Each wrist joint of a 20 kg palletizing arm needs a shell that joins its drive module to a limb at right angles. Datum: the mouth, z = 0, on the module's axis; angles start at the side opening.

- Module: 97.9 mm flange seated at z = 13; eight M3 screws (from 22.5°, every 45°) and two 3 mm dowels (90°, 225°) on a 92 mm circle. Behind it, 85 mm across to z = 60.5, then 70 mm to z = 116.
- A 98 mm lip seal fills the mouth.
- Side opening: axis at z = 58, face at 70 mm. It takes an 87.97 mm spigot, 12 mm deep, with eight radial M4 countersunk screws 7.25 mm inside the face, under a band 11.5 mm wide. Seen from outside and counted anticlockwise from the cap's side, the screws stand at 22.5° and every 45° on, but the first is moved to 26.5°.
- A separate cap, ending at z = 138, gives access to an 84 mm board at z = 122.
- Wires pass from board to side opening.
- Peak torque 130 N·m, weight 300 N; motor heat must escape; keep it light.
- 450 a year; tooling under €10,000.

The shell is a hollow tee with precise seats, and it must be light and shed heat. I sand cast it in A356 round a core: 450 a year don't carry a die within €10,000, and milling the hollow from solid wastes most of the block.

The body is a slightly crowned barrel, 104 mm across at the mouth and 107 at the side opening, with 4.5 mm walls behind the collar. A collar 8 mm thick carries the module's screws and dowels. Its 86 mm bore leaves 0.5 mm round the 85 mm module.

The rim under the cap slants by 24°. It is high over the side opening, so that the socket stays a closed ring, and low opposite, where hands and tools reach in. The blend between barrel and branch has a 4 mm radius, which spares the casting a sharp inner corner.

Mouth, seat, collar and socket are machined. At peak each radial M4 carries 130 / (8 × 0.044) = 370 N, through its cone.

CAD program (CadQuery, mm):

```python
"""Small housing."""

import cadquery as cq

BAND_T = 1
PORT_STEP = 2.5
SUNK = 0.25
CLOCKING = 4  # one screw stands off its pitch, so that a coupling goes together one way only
STEP = 1.5

# coupling
coupling_r, bore, depth, band = 52, 88, 12, 11.5
screw, screw_clear, screw_count = 4, 4.5, 8

# housing
belly, top_r, top, port_z, port_x, blend = 53.5, 46.5, 138, 58, 70, 4
seam_z, seam_angle = 98, 24
wall, mouth, seat, collar = 4.5, 98, 13, 8
mount_pcd, mount_screw, mount_count = 92, 3, 8
mount_dowel = (3, 10)


def port():
    return cq.Workplane(cq.Plane(origin=(port_x, 0, port_z), xDir=(0, 0, 1), normal=(1, 0, 0)))


def barrel(inset=0.0):
    """The crowned barrel that a housing and its cap share."""
    rows = [(inset - coupling_r, 0), (inset - belly, port_z), (inset - top_r, top)]
    return (
        cq.Workplane("XZ")
        .moveTo(*rows[0])
        .spline(rows[1:], includeCurrent=True)
        .lineTo(0, top)
        .lineTo(0, 0)
        .close()
        .revolve(360, (0, 0, 0), (0, 1, 0))
    )


def seam():
    """The slanted plane where a housing ends under its cap."""
    return cq.Workplane("XY", origin=(0, 0, seam_z)).transformed(rotate=(0, -seam_angle, 0))


def housing_body():
    body = barrel().union(port().circle(coupling_r).extrude(-port_x))
    return (
        body.edges()
        .filter(lambda e: e.geomType() == "BSPLINE" and e.Center().x > 0)
        .fillet(blend)
    )


def housing_room():
    """The cored hollow behind the collar, open to the side port."""
    below_collar = cq.Workplane("XY").box(
        4 * belly, 4 * belly, seat + collar, centered=(True, True, False)
    )
    sill = cq.Workplane("XY").box(
        port_x - depth - 3, bore, seat + collar + 2, centered=(False, True, False)
    )
    passage = port().circle(bore / 2 - PORT_STEP).extrude(-port_x).cut(sill)
    return passage.union(barrel(wall).cut(below_collar))


def mount_holes():
    return (
        cq.Workplane("XY", origin=(0, 0, seat))
        .polarArray(mount_pcd / 2, 180 / mount_count, 360, mount_count)
        .circle(mount_screw / 2)
        .extrude(collar)
    )


def mount_dowels():
    """Two dowels share a joint's torque with its screws; they stand unevenly, so that the module goes in one way only"""
    return (
        cq.Workplane("XY", origin=(0, 0, seat))
        .polarArray(mount_pcd / 2, 90, 180 - 360 / mount_count, 2)
        .circle(mount_dowel[0] / 2)
        .extrude(mount_dowel[1] / 2 + 0.5)
    )


def cut_socket(body):
    r = bore / 2
    socket = (
        cq.Workplane("XZ", origin=(port_x, 0, port_z))
        .polyline([(0, 0), (0, r + 0.5), (-0.5, r), (-depth, r), (-depth, 0)])
        .close()
        .revolve(360, (0, 0, 0), (1, 0, 0))
    )
    band_seat = (
        port()
        .workplane(offset=-STEP)
        .circle(coupling_r + 2)
        .circle(coupling_r - BAND_T)
        .extrude(-band)
    )
    body = body.cut(socket).cut(band_seat)

    # countersunk screw holes, radially through the band
    hole_r, sink = screw_clear / 2, (2.24 * screw + 2 * SUNK) / 2
    face, end = coupling_r - BAND_T, r - 0.5
    screw_hole = (
        cq.Workplane("XZ", origin=(port_x - STEP - band / 2, 0, port_z))
        .polyline([
            (0, face + 0.1),
            (sink + 0.1, face + 0.1),
            (hole_r, face + hole_r - sink),
            (hole_r, end),
            (0, end),
        ])
        .close()
        .revolve(360, (0, 0, 0), (0, 1, 0))
    )
    for i in range(screw_count):
        angle = 360 * (i + 0.5) / screw_count + CLOCKING * (i == 0)
        body = body.cut(screw_hole.rotate((0, 0, port_z), (1, 0, port_z), angle))
    return body


piece = housing_body().cut(housing_room())
piece = piece.cut(seam().rect(4 * top, 4 * top).extrude(2 * top))

r, inner = mouth / 2, mount_pcd / 2 - mount_screw
piece = piece.cut(
    cq.Workplane("XZ")
    .polyline([
        (0, 0),
        (r + 0.5, 0),
        (r, 0.5),
        (r, seat),
        (inner, seat),
        (inner, seat + collar + 1),
        (0, seat + collar + 1),
    ])
    .close()
    .revolve(360, (0, 0, 0), (0, 1, 0))
)
piece = piece.cut(mount_holes()).cut(mount_dowels())

result = cut_socket(piece)
```
